Everything in a robot's tilting head hangs on this plate, which lies behind a touch screen. From the middle of the tilt axis (x across, y up the face, mm), M4 screws from the front hold two side plates at (±31, ±14), a motor bracket at (93, −9) and (93, 31), and four pillars for the back cover at (±72, 122) and (±26, 72). From behind, M4 screws hold the front rim at (±70, −29) and (±163, 130). The display floats on four 6 mm pegs in rubber grommets for 9 mm holes in 3 mm sheet, at x ±37.5, y 60.5 and 135.5, and its sockets, 30 × 12 mm, stick out at (0, 98). The rim's inside spans 375 mm at y = 140 and narrows below. A user may push one corner with 50 N; 200 heads a year.

All the fixings lie in one plane, so a flat plate does the job: 3 mm 5052 aluminium, laser-cut. The grommets want that thickness too.

The outline follows the fixings. It is 216 mm wide round the tilt joint and motor, and spreads to 348 mm at the top to reach the rim's outer screws. The lower corners are cut back where the rim narrows, and all corners are rounded to 8 mm.

The worst load is 50 N on an upper corner. At x = 108 the arm is 76 mm deep, and the stress is 50 × 55 / 114 = 24 MPa. The bending grows on toward the two side plates, which hold the plate: at the outer face of the nearer one, x = 36, it is 50 × 127 = 6350 N mm. Even if only the 46 mm that lie along that side plate carried it, the stress would be 6350 / 69 = 92 MPa. 5052-H32 yields at 160 MPa or more, so the plate holds.

A 44 mm hole in the middle lets the display's sockets and plugs through. The four peg holes are 9 mm. Every M4 hole is 4.5 mm, which leaves some play to line up rim and back cover.

The part in CadQuery (millimetres):

```python
"""Head plate."""

import cadquery as cq

SIDES = (1, -1)  # the robot's left and right; the head faces +z


def pair(*points):
    """Each point and its twin on the other side."""
    return [(side * p[0], *p[1:]) for p in points for side in SIDES]


def grid(dx, dy, x=0, y=0):
    return [(x + i * dx / 2, y + j * dy / 2) for i in SIDES for j in SIDES]


def shifted(points, by):
    return [(x + by[0], y + by[1]) for x, y in points]


CLEAR = {3: 3.4, 4: 4.5, 5: 5.5, 6: 6.6, 10: 10.5}
CHASSIS_T = 5
DECK_T = 3
GROMMET_SIZES = {  # hole, bore, flange, panel
    "Large grommet": (30, 26, 34, DECK_T), "Small grommet": (20, 16, 24, DECK_T), "Floor grommet": (14, 10, 16.5, CHASSIS_T), "Display grommet": (9, 6, 11, 3), "Fan grommet": (8, 5, 11, 2),
}  # fmt: skip
SHAFT_MID = 26
CHEEK_T = 10
CHEEK_SCREW = 14
WORM_X = 75
MOUNT_Y = 11
MOUNT_SCREWS = [(18, 20), (18, -20)]
DISPLAY_Y = 98
VESA = 75
PLATE_T = 3
RIM_LUGS = pair((70, -29), (163, 130))
PILLARS = pair((72, 122), (26, 72))

CHEEK_SCREWS = grid(2 * SHAFT_MID + CHEEK_T, 2 * CHEEK_SCREW)
VESA_PEGS = grid(VESA, VESA, 0, DISPLAY_Y)
PLATE_OUTLINE = [(86, -42), (108, -24), (108, 72), (174, 112), (174, 148)]

plate = (
    cq.Workplane("XY")
    .polyline(PLATE_OUTLINE + [(-x, y) for x, y in PLATE_OUTLINE[::-1]])
    .close()
    .extrude(PLATE_T)
    .edges("|Z")
    .fillet(8)
    .faces(">Z")
    .workplane(origin=(0, 0, 0))
    .pushPoints(VESA_PEGS)
    .hole(GROMMET_SIZES["Display grommet"][0])
    .pushPoints(CHEEK_SCREWS + PILLARS + RIM_LUGS + shifted(MOUNT_SCREWS, (WORM_X, MOUNT_Y)))
    .hole(CLEAR[4])
    .pushPoints([(0, DISPLAY_Y)])
    .hole(44)  # the display's sockets
)

result = plate
```
